This tray carries everything else in a tracked toy rover. Millimetres; x from the middle, y rearward, z from the floor.

- Six AA cells (IEC LR6) side by side, changed from below through a door with an M3 screw at (0, −33). The screw holds in a brass insert, 4 across and 4 long, set in from above.
- Cell contacts: plates of 0.2 spring strip, pushed up from below at both ends of the cells, with a coil spring at each minus end, 7 long when fitted. Two plates have a 2 mm tag that passes up to the wires.
- Side frames: 6.45 sockets from x ±67.9 to ±74.5, at (y, z) = (−36.3, 29), (6, 14), (39, 14), with 2.2 screws.
- Shell bosses, 5.8 across, ending at z 50: (±52, −42), (±61.5, 22). The shell's wings pass over the side walls with their underside at z 62, from y −32 to 38, and curve down at both ends, at the front to z 25. Its rear bulkhead reaches down to z 50.
- Gearbox ears at z 41.9: (±41, 5), (±25.3, 31). Its 4 mm shafts leave at y 38, z 43.5, lowered from above.
- Board 110 × 28 at z 34.5, holes (±43, −14).
- Camera trunnions, 6 across, at y −42.5, z 38.5; nose feet at (±21, −52.5), same height. The tray stops the camera head's downward tilt at 20° below level.
- Slide switch at (58, −12).

Worst wheel load: 45 N at x 80. Indoors. 100,000 a year.

Gearbox, board and camera head go in from above, so I make an open tub in ABS, injection moulded, with 2 mm walls and its floor at z 9. The cell bay is a box pushed up from the floor to z 25.7, and the board and gearbox stand on posts on its roof. Ribs inside it keep the cells apart. Keys 6 mm apart at each plus end let in only a cell's pip.

Six stubs, 6 mm at the tip, enter the frames' sockets. At the wall the 45 N has a 13.1 mm lever: 45 × 13.1 / 22.8 = 26 MPa, which ABS carries. The 2 mm wall round the stub would be worse off alone: as a plate bent by a stub of 3.1 radius it would see 0.95 × 590 / (3.1 × 2²) = 45 MPa, where ABS yields. So each stub has a 1.6 mm rib behind it. Those of the four low stubs run inward across the floor, to the cell bay's wall or over the edge of the door's recess, and up to z 20; 9 mm high, and 1.4 thick at the top after draft, such a rib carries the load alone at 590 / (1.4 × 9² / 6) = 31 MPa. A slide on each side forms the stubs and their screw holes.

The shell's towers are hollow from below, so a screwdriver reaches up through the belly. The shafts come down from above with the gearbox, so the side walls have 4.4 mm slots open at the top.

The model, in FreeCAD:

```python
"""Hull."""

import math

import FreeCAD as App
import Part
from FreeCAD import Vector

WALL, THIN, RIB = 2, 1.6, 1.2
DRAFT, FINE, SHUT_OFF = 1, 0.6, 4  # degrees; the last where the mould's halves shut on each other
CORNER_R = 0.8
PLAY, SEAM, LEAD_IN = 0.2, 0.1, 0.3
FAR = 120  # reach of cutting bodies
SMALL_PILOT = 1.75
SMALL_CLEAR = 2.5
SMALL_BOSS = 4.4
LARGE_PILOT = 2.3
LARGE_CLEAR = 3.2
LARGE_BOSS = 5.8
FRONT_AXLE = (-36.3, 29)
REAR_AXLE = (38, 43.5)
ROAD_AXLES = [(6, 14), (39, 14)]
WELL_D = 4.8
STUB_D = 6
STUB_X = 74.5
STUB_PILOT_X = 65.9
STUB_RIB = 5
WING_Z = 63.5
WING_FRONT_Y = -32.5
WING_REAR_Y = 38
SKIRT_Z = 25
NOSE_ARCS = [(60, 20), (24, 68)]
REAR_ARC = (26, 55)
SPINE_W = 15.5
DECK_LIFT = 3.5
RIM_W = 1
SPINE_RISE = 2.5  # the shell's wings rise by this from their outer edge to the spine, the shell's middle part
DECK_Z = WING_Z + SPINE_RISE + DECK_LIFT
BULKHEAD_Z = 50
NOSE_INNER = 14.7
NOSE_SCREW = (21, -52.5)
PIVOT = (-42.5, 38.5)
TRUNNION_D = 6
FLOOR_Z, HULL_X, HULL_KNEE_Z = 9, 66.8, 19
HULL_YS, HULL_FLOOR_YS, HULL_CHIN_Y, HULL_CORNER_R = (-67, 51.6), (-52, 45), -74, 6
HULL_STEP_Y, SHAFT_SLOT_W, STOP_RIB, STOP_RIB_W = -63, 4.4, (-50.8, 17.4), 24
TOWERS, TOWER_Z, TOWER_SOCKET, TOWER_WELL_D = [(52, -42), (61.5, 22)], 50, 1.2, 6.2
CRADLE_L, CRADLE_RIB = 11, 9
CELL_L = 50.3
CELL_PITCH = 14.9
CELLS = 6
BAY_Y, BAY_W, BAY_ROOF_Z = 3, 90, 25.7
KEEPER_GAP, KEEPER_T, KEEPER_W, DIVIDER_H = 1, 1.1, 4, 4
STRIP_T = 0.2
STRIP_BAR = 2
FINGER_WINDOW = 9
FINGER_L = 6.8
FINGER_BEND_R = 1.2
FINGER_ANGLE = 7
TAG_W = 2
TAG_X = (FINGER_WINDOW + TAG_W) / 2
SPRING_FITTED = 7
KEY_GAP, KEY_H, FINGER_STOP_W, FINGER_STOP_H, FINGER_STOP_Z = 6, 2.2, 2.4, 0.65, 19.5
SIGN_L, SIGN_Y, SIGN_CELL, SIGN_DEPTH = 5, 18, (7, 18), 0.3  # polarity signs in the roof
FINGER_REACH = STRIP_T + FINGER_BEND_R * (1 - math.cos(math.radians(FINGER_ANGLE))) + FINGER_L * math.sin(math.radians(FINGER_ANGLE))
STRIP_Y = (FINGER_REACH + CELL_L + SPRING_FITTED + STRIP_T) / 2
BAY_L = 2 * STRIP_Y + 0.36
CELL_XS = [(k - (CELLS - 1) / 2) * CELL_PITCH for k in range(CELLS)]
PLUS_ENDS = [(-1) ** k for k in range(CELLS)]  # 1: the cell's pip points to the rear
DOOR_T = 1.8
DOOR_LAP = 1.5
DOOR_REAR_LAP = 6.8
DOOR_EAR_W = 10
DOOR_SINK = 2.6
DOOR_TAB_X, DOOR_TAB_W, DOOR_TAB_L, NOTCH_X, NOTCH_W, NOTCH_L = 30, 10, 2, 22, 12, 3
DOOR_SCREW_AT = (0, -33)
DOOR_SCREW_L = 8
DOOR_CLEAR = 3.4
INSERT_D = 4
INSERT_L = 4
INSERT_GRIP = 0.04
DOOR_YS = (BAY_Y - BAY_L / 2 - DOOR_LAP, BAY_Y + BAY_L / 2 + DOOR_REAR_LAP)
DOOR_SEAT_Z, INSERT_Z = FLOOR_Z + DOOR_SINK + THIN, FLOOR_Z + DOOR_SINK + DOOR_SCREW_L
STRIP_Z = FLOOR_Z + DOOR_T + PLAY
SWITCH_AT = (58, -12, 16.5)
SWITCH_EARS = 19
SWITCH_LEVER = (3, 4, 7.5)
SWITCH_TRAVEL = 4
DISH_W, DISH_L, DISH_DEPTH, DISH_SLOPE = 11.5, 13.5, 3, 10
CASE_SCREWS = [(41, 5), (25.3, 31)]
BOARD_AT = (0, -14, 34.5)
BOARD_SCREW_X = 43


def lean(height, angle=DRAFT):
    return height * math.tan(math.radians(angle))


def both(points):
    return [(side * x, y) for x, y in points for side in (-1, 1)]


def post(at, root_z, tip_z, tip_d, angle=FINE):
    """A round boss or core pin that narrows from its root to its tip."""
    root, way = Vector(*at, root_z), Vector(0, 0, math.copysign(1, tip_z - root_z))
    height = abs(tip_z - root_z)
    if not angle:
        return Part.makeCylinder(tip_d / 2, height, root, way)
    return Part.makeCone(tip_d / 2 + lean(height, angle), tip_d / 2, height, root, way)


def pilot(at, mouth_z, end_z, d, angle=FINE):
    """A cored hole of this size at its mouth, which has a lead-in."""
    hole = post(at, mouth_z, end_z, d - 2 * lean(abs(end_z - mouth_z), angle), angle)
    lead_in = post(at, mouth_z, mouth_z + math.copysign(LEAD_IN, end_z - mouth_z), d - 2 * lean(LEAD_IN, 2 * angle), 45)
    return hole.fuse(lead_in).removeSplitter()


def outline(points, radii, inset=0):
    """A closed wire round these corners, each with its radius, moved inward by the inset."""
    corners = []
    for k, (p, r) in enumerate(zip(points, radii)):
        back = (points[k - 1] - p).normalize()
        ahead = (points[(k + 1) % len(points)] - p).normalize()
        inward = (back + ahead).normalize()
        half = back.getAngle(ahead) / 2
        p = p + inward * (inset / math.sin(half))
        r = max(r - inset, 0)
        reach = r / math.tan(half)
        corners.append((r, p + back * reach, p + inward * (r / math.sin(half) - r), p + ahead * reach))
    edges = []
    for k, (r, start, middle, end) in enumerate(corners):
        edges.append(Part.LineSegment(corners[k - 1][3], start).toShape())
        if r:
            edges.append(Part.Arc(start, middle, end).toShape())
    return Part.Wire(edges)


def block(xs, ys, root_z, tip_z, r=0, angle=FINE):
    """A pad, rib or pocket of these sizes at its root, which narrows to its tip."""
    (x0, x1), (y0, y1) = sorted(xs), sorted(ys)
    rise = Vector(0, 0, tip_z - root_z)
    root = [Vector(x, y, root_z) for x, y in ((x0, y0), (x1, y0), (x1, y1), (x0, y1))]
    if not angle:
        return Part.Face(outline(root, [r] * 4)).extrude(rise)
    tip = [p + rise for p in root]
    return Part.makeLoft([outline(root, [r] * 4), outline(tip, [r] * 4, lean(abs(tip_z - root_z), angle))], True, True)


def rod(at, xs, d):
    """A round along x through (y, z)."""
    return Part.makeCylinder(d / 2, abs(xs[1] - xs[0]), Vector(min(xs), *at), Vector(1, 0, 0))


def across(points, half=FAR):
    """A side outline of (y, z) points, drawn out across the rover."""
    corners = [Vector(-half, *p) for p in points]
    return Part.Face(Part.makePolygon(corners + corners[:1])).extrude(Vector(2 * half, 0, 0))


def slab(half, z, angle):
    """All between two side planes, each this far from the middle at height z; they close upward by angle."""
    corners = [Vector(side * (half - lean(h - z, angle)), -FAR, h) for side, h in ((-1, 0), (1, 0), (1, 80), (-1, 80))]
    return Part.Face(Part.makePolygon(corners + corners[:1])).extrude(Vector(0, 2 * FAR, 0))


def bend(start, heading, radius, angle):
    """An arc in the side view that leaves its start at this heading and turns by angle, and its end."""
    def spoke(turned):
        a = math.radians(heading - math.copysign(90, angle) + turned)
        return Vector(0, radius * math.cos(a), radius * math.sin(a))

    centre = start - spoke(0)
    end = centre + spoke(angle)
    return Part.Arc(start, centre + spoke(angle / 2), end).toShape(), end


def under_profile(lift):
    """All that lies under the wings' side line, raised by lift."""
    level = WING_Z + SPINE_RISE + lift
    top = Vector(-FAR, WING_REAR_Y - 1, level)
    front = Vector(-FAR, WING_FRONT_Y + 0.5, level)
    edges = [Part.LineSegment(top, front).toShape()]
    heading = 180
    for radius, angle in NOSE_ARCS:
        arc, front = bend(front, heading, radius + lift, angle)
        edges.append(arc)
        heading += angle
    skirt = Vector(-FAR, front.y - front.z / math.tan(math.radians(heading)), 0)
    arc, rear = bend(top, 0, REAR_ARC[0] + lift, -REAR_ARC[1])
    edges += Part.makePolygon([front, skirt, Vector(-FAR, rear.y, 0), rear]).Edges
    edges.append(arc)
    return Part.Face(Part.Wire(edges)).extrude(Vector(2 * FAR, 0, 0))


def outward(side, at):
    """The place of a piece whose own z points out along an axle at (y, z)."""
    return App.Placement(Vector(0, *at), App.Rotation(Vector(0, 1, 0), 90 * side))


def tub(inset):
    """The hull's outside, or its inside with the corners rounded by half the wall: a boat-shaped tub with a bulge under the nose."""
    parts = []
    for front, half, z in ((HULL_YS[0], HULL_X, FLOOR_Z), (HULL_CHIN_Y, NOSE_INNER + WALL + 0.6, SKIRT_Z)):
        rise = lean(DECK_Z + WALL - HULL_KNEE_Z)
        points = [(HULL_FLOOR_YS[0], FLOOR_Z), (HULL_FLOOR_YS[1], FLOOR_Z), (HULL_YS[1], HULL_KNEE_Z), (HULL_YS[1] + rise, DECK_Z + WALL), (front - rise, DECK_Z + WALL), (front, HULL_KNEE_Z)]
        radii = [HULL_CORNER_R if h < DECK_Z else 0 for _, h in points]
        side = Part.Face(outline([Vector(-FAR, *p) for p in points], radii, inset))
        part = side.extrude(Vector(2 * FAR, 0, 0)).common(slab(half - inset, z, -DRAFT)).Solids[0]
        if inset:
            part = part.makeFillet(inset / 2, [e for e in part.Edges if abs(e.CenterOfMass.x) > half / 2 and e.CenterOfMass.z < DECK_Z - WALL])
        parts.append(part)
    chin = parts[1].common(Part.makeBox(2 * FAR, FAR + PIVOT[0], FAR, Vector(-FAR, -FAR, 0)))
    return parts[0].fuse(chin).removeSplitter()


def under_rim():
    """All under the hull's rim, which follows the wings and steps down at the front, the bulkhead and the sprocket shafts.
    The round foot of each slot takes the shaft when a knock bends it."""
    front = across([(-FAR, SKIRT_Z - SEAM), (HULL_STEP_Y, SKIRT_Z - SEAM), (HULL_STEP_Y + lean(FAR, 2), FAR), (-FAR, FAR)], FAR + 1)
    bulkhead = slab(SPINE_W - RIM_W, BULKHEAD_Z, -SHUT_OFF).common(block((-FAR, FAR), (HULL_FLOOR_YS[1], FAR), BULKHEAD_Z - SEAM, FAR, angle=0))
    y, z, half = *REAR_AXLE, SHAFT_SLOT_W / 2
    slot = across([(y - half, z), (y + half, z), (y + half + lean(z), 2 * z), (y - half - lean(z), 2 * z)], FAR + 1)
    slot = slot.fuse(rod(REAR_AXLE, (-FAR - 1, FAR + 1), SHAFT_SLOT_W)).removeSplitter()
    slot = slot.cut(slab(HULL_X - 2 * WALL, 0, 0))
    under = under_profile(-WALL - SEAM).translated(Vector(0, 0, 0.4 - SPINE_RISE))
    under = under.cut(front).cut(bulkhead).cut(slot)
    return under.fuse(block((-FAR, FAR), (-FAR, 0), 0, SKIRT_Z - SEAM, angle=0)).removeSplitter()


def door_outline(grow, height):
    """The door's recess, grown all round; the notch lets a fingernail behind the door's edge."""
    top = FLOOR_Z + height
    half = BAY_W / 2 + DOOR_LAP + grow
    plate = block((-half, half), (DOOR_YS[0] - grow, DOOR_YS[1] + grow), FLOOR_Z, top, 2 + grow, 0)
    x, y = DOOR_SCREW_AT
    r = DOOR_EAR_W / 2 + grow
    left, right = Vector(x - r, y, FLOOR_Z), Vector(x + r, y, FLOOR_Z)
    edges = Part.makePolygon([right, Vector(x + r, BAY_Y, FLOOR_Z), Vector(x - r, BAY_Y, FLOOR_Z), left]).Edges
    edges.append(Part.Arc(left, Vector(x, y - r, FLOOR_Z), right).toShape())
    ear = Part.Face(Part.Wire(edges)).extrude(Vector(0, 0, height))
    notch = block((NOTCH_X - NOTCH_W / 2 - grow, NOTCH_X + NOTCH_W / 2 + grow), (DOOR_YS[0] - NOTCH_L - grow, DOOR_YS[0] + NOTCH_L + grow), FLOOR_Z, top, 2 + grow, 0)
    return plate.fuse([ear, notch]).removeSplitter()


def switch_screws():
    return [(SWITCH_AT[0], SWITCH_AT[1] + side * SWITCH_EARS / 2) for side in (-1, 1)]


def board_screws():
    return [(BOARD_AT[0] + side * BOARD_SCREW_X, BOARD_AT[1]) for side in (-1, 1)]


def tag_slots():
    y = BAY_Y - STRIP_Y
    return [((x - TAG_X - TAG_W / 2 - PLAY, x - TAG_X + TAG_W / 2 + PLAY), (y - SEAM / 2, y + KEEPER_GAP - SEAM)) for x in (CELL_XS[0], CELL_XS[-1])]


def switch_slot():
    x, y, _ = SWITCH_AT
    half_x, half_y = SWITCH_LEVER[0] / 2 + 0.5, (SWITCH_LEVER[1] + SWITCH_TRAVEL) / 2 + 0.5
    return (x - half_x, x + half_x), (y - half_y, y + half_y)


def switch_dish():
    """The finger's dish in the belly, in which the lever lies flush."""
    x, y, _ = SWITCH_AT
    return block((x - DISH_W / 2, x + DISH_W / 2), (y - DISH_L / 2, y + DISH_L / 2), FLOOR_Z, FLOOR_Z + DISH_DEPTH, WALL, DISH_SLOPE)


def hull_room():
    """The inside of the hull, round its bay, towers, posts and cradles."""
    roof, ear = BAY_ROOF_Z + WALL, REAR_AXLE[1] - THIN
    room = tub(WALL)
    room = room.cut(block((-BAY_W / 2 - WALL, BAY_W / 2 + WALL), (BAY_Y - BAY_L / 2 - WALL, BAY_Y + BAY_L / 2 + WALL), FLOOR_Z, roof, WALL))
    room = room.cut(door_outline(WALL, DOOR_T + WALL))
    feet = [e for face in room.Faces for foot in face.Wires if not foot.isSame(face.OuterWire) for e in foot.Edges]
    room = room.makeFillet(CORNER_R, feet)  # round the feet of the bay and of the door's recess
    for side in (-1, 1):  # windows for the door's tabs
        xs = (side * (DOOR_TAB_X - DOOR_TAB_W / 2 - LEAD_IN), side * (DOOR_TAB_X + DOOR_TAB_W / 2 + LEAD_IN))
        room = room.fuse(block(xs, (BAY_Y + BAY_L / 2 + WALL + SEAM, DOOR_YS[1] + DOOR_TAB_L + CORNER_R + SEAM), FLOOR_Z + DOOR_T - SEAM, FLOOR_Z + DOOR_T + WALL + CORNER_R, angle=0))
    room = room.removeSplitter()
    posts = [post(at, FLOOR_Z, TOWER_Z + TOWER_SOCKET, TOWER_WELL_D + 2 * THIN) for at in both(TOWERS)]
    posts += [post(at, FLOOR_Z, PIVOT[1], WELL_D + 2 * RIB + PLAY) for at in both([NOSE_SCREW])]
    posts += [post(DOOR_SCREW_AT, FLOOR_Z, INSERT_Z, 2 * INSERT_D), post(DOOR_SCREW_AT, FLOOR_Z, DOOR_SEAT_Z + THIN, DOOR_EAR_W + 2 * RIB),
              block((-THIN, THIN), (DOOR_SCREW_AT[1], BAY_Y - BAY_L / 2), FLOOR_Z, INSERT_Z)]
    posts += [block((SWITCH_AT[0] - DISH_W / 2 - RIB, HULL_X), (SWITCH_AT[1] - DISH_L / 2 - RIB, SWITCH_AT[1] + DISH_L / 2 + RIB), FLOOR_Z, FLOOR_Z + DISH_DEPTH + THIN)]
    posts += [post(at, roof, ear, LARGE_BOSS) for at in both(CASE_SCREWS)]
    posts += [post(at, roof, BOARD_AT[2], SMALL_BOSS) for at in board_screws()]
    posts += [post(at, FLOOR_Z, SWITCH_AT[2], SMALL_BOSS) for at in switch_screws()]
    posts += [block((-4, 4), (BOARD_AT[1] - 0.7, BOARD_AT[1] + 0.7), roof, BOARD_AT[2])]
    room = room.cut(posts)
    # cradles of the camera head, each with a rib; a rib behind each stub; the rib that ends the downward tilt
    foot = lean(PIVOT[1] - FLOOR_Z, FINE)
    for side in (-1, 1):
        room = room.cut(block((side * (NOSE_INNER - foot), side * (NOSE_INNER + THIN + PLAY + foot)), (PIVOT[0] - CRADLE_L / 2, PIVOT[0] + CRADLE_L / 2), FLOOR_Z, PIVOT[1]))
        room = room.cut(block((side * (NOSE_INNER + 0.5), side * (NOSE_INNER + CRADLE_RIB)), (PIVOT[0] - THIN / 2, PIVOT[0] + THIN / 2), FLOOR_Z, PIVOT[1] - TRUNNION_D))
        room = room.cut(block((side * (HULL_X - WALL - STUB_RIB), side * HULL_X), (FRONT_AXLE[0] - THIN / 2, FRONT_AXLE[0] + THIN / 2), FLOOR_Z, FRONT_AXLE[1] + STUB_D))
        for y, z in ROAD_AXLES:  # across the floor, into the bay's wall or over the edge of the door's recess
            room = room.cut(block((side * (BAY_W / 2 + WALL / 2), side * HULL_X), (y - THIN / 2, y + THIN / 2), FLOOR_Z, z + STUB_D))
    room = room.cut(block((-STOP_RIB_W / 2, STOP_RIB_W / 2), (STOP_RIB[0], STOP_RIB[0] + THIN), FLOOR_Z, STOP_RIB[1]))
    return room.removeSplitter()


def cell_bay():
    """The bay, with ribs between the cells, a T-shaped keeper at each edge of each contact, keys and a stop at each plus contact, and the cells' signs."""
    bay = block((-BAY_W / 2, BAY_W / 2), (BAY_Y - BAY_L / 2, BAY_Y + BAY_L / 2), FLOOR_Z, BAY_ROOF_Z)
    bay = bay.makeFillet(CORNER_R, [e for e in bay.Edges if e.CenterOfMass.z > BAY_ROOF_Z - SEAM])  # the contacts are pushed in as far as this round
    gaps = [(k - CELLS / 2) * CELL_PITCH for k in range(CELLS + 1)]
    ribs = [block((x - RIB / 2, x + RIB / 2), (BAY_Y - CELL_L / 3, BAY_Y + CELL_L / 3), BAY_ROOF_Z, BAY_ROOF_Z - DIVIDER_H) for x in gaps[1:-1]]
    for end, xs in ((-1, [gaps[0], *gaps[1::2], gaps[-1]]), (1, gaps[::2])):
        wall = BAY_Y + end * STRIP_Y
        for x in xs:
            ribs.append(block((x - RIB / 2, x + RIB / 2), (wall + end, wall - end * (KEEPER_GAP + KEEPER_T / 2)), BAY_ROOF_Z, STRIP_Z))
            ribs.append(block((x - KEEPER_W / 2, x + KEEPER_W / 2), (wall - end * KEEPER_GAP, wall - end * (KEEPER_GAP + KEEPER_T)), BAY_ROOF_Z, STRIP_Z))
    for x, end in zip(CELL_XS, PLUS_ENDS):
        wall = BAY_Y + end * STRIP_Y
        ribs += [block((x + side * KEY_GAP / 2, x + side * (KEY_GAP / 2 + RIB)), (wall + end, wall - end * KEY_H), BAY_ROOF_Z, STRIP_Z + STRIP_BAR + SEAM) for side in (-1, 1)]
        ribs.append(block((x - FINGER_STOP_W / 2, x + FINGER_STOP_W / 2), (wall + end, wall - end * FINGER_STOP_H), BAY_ROOF_Z, FINGER_STOP_Z))
    bay = bay.cut(ribs)
    # a cell with its pip, between plus and minus: width, length and y of each bar
    sign = [(*SIGN_CELL, 0), (SIGN_CELL[0] / 2, SIGN_CELL[0] / 2, SIGN_CELL[1] / 2), (SIGN_L, RIB, -SIGN_Y), (SIGN_L, RIB, SIGN_Y), (RIB, SIGN_L, SIGN_Y)]
    signs = []
    for x, end in zip(CELL_XS, PLUS_ENDS):
        for w, l, y in sign:
            middle = BAY_Y + end * y
            signs.append(block((x - w / 2, x + w / 2), (middle - l / 2, middle + l / 2), BAY_ROOF_Z, BAY_ROOF_Z + SIGN_DEPTH, angle=0))
    return bay.fuse(signs).removeSplitter()


roof = BAY_ROOF_Z + WALL
hull = tub(0).common(under_rim())
hull = hull.cut(hull_room())
hull = hull.cut(cell_bay())
hull = hull.cut(door_outline(0, DOOR_T))
holes = [block(*slot, BAY_ROOF_Z - CORNER_R, roof, angle=0) for slot in tag_slots()]
holes += [switch_dish(), block(*switch_slot(), FLOOR_Z + DISH_DEPTH, FLOOR_Z + DISH_DEPTH + THIN, 0.5, 0), rod(PIVOT, (-NOSE_INNER - 3, NOSE_INNER + 3), TRUNNION_D + PLAY)]
for at in both(TOWERS):
    holes += [post(at, FLOOR_Z, TOWER_Z - WALL, TOWER_WELL_D), post(at, TOWER_Z - WALL, TOWER_Z, LARGE_CLEAR, 0), post(at, TOWER_Z + TOWER_SOCKET, TOWER_Z, LARGE_BOSS + PLAY, 10)]
for at in both([NOSE_SCREW]):
    holes += [post(at, FLOOR_Z, PIVOT[1] - THIN, WELL_D), post(at, PIVOT[1] - THIN, PIVOT[1], SMALL_CLEAR, 0)]
holes += [post(DOOR_SCREW_AT, FLOOR_Z + DOOR_T, DOOR_SEAT_Z, DOOR_EAR_W - PLAY, DRAFT), pilot(DOOR_SCREW_AT, DOOR_SEAT_Z, INSERT_Z - INSERT_L, DOOR_CLEAR, 0),
          pilot(DOOR_SCREW_AT, INSERT_Z, INSERT_Z - INSERT_L, INSERT_D - INSERT_GRIP, 0)]
holes += [pilot(at, REAR_AXLE[1] - THIN, roof, LARGE_PILOT) for at in both(CASE_SCREWS)]
holes += [pilot(at, BOARD_AT[2], roof, SMALL_PILOT) for at in board_screws()]
holes += [pilot(at, SWITCH_AT[2], FLOOR_Z + 0.9, SMALL_PILOT) for at in switch_screws()]
hull = hull.cut(holes)
# stubs for the side frames' journals
stubs = [outward(side, at).toMatrix() for side in (-1, 1) for at in (FRONT_AXLE, *ROAD_AXLES)]
hull = hull.fuse([post((0, 0), HULL_X - 1, STUB_X, STUB_D).transformed(place) for place in stubs])
hull = hull.cut([pilot((0, 0), STUB_X, STUB_PILOT_X, SMALL_PILOT).transformed(place) for place in stubs])

result = hull.removeSplitter()
Part.show(result)
```
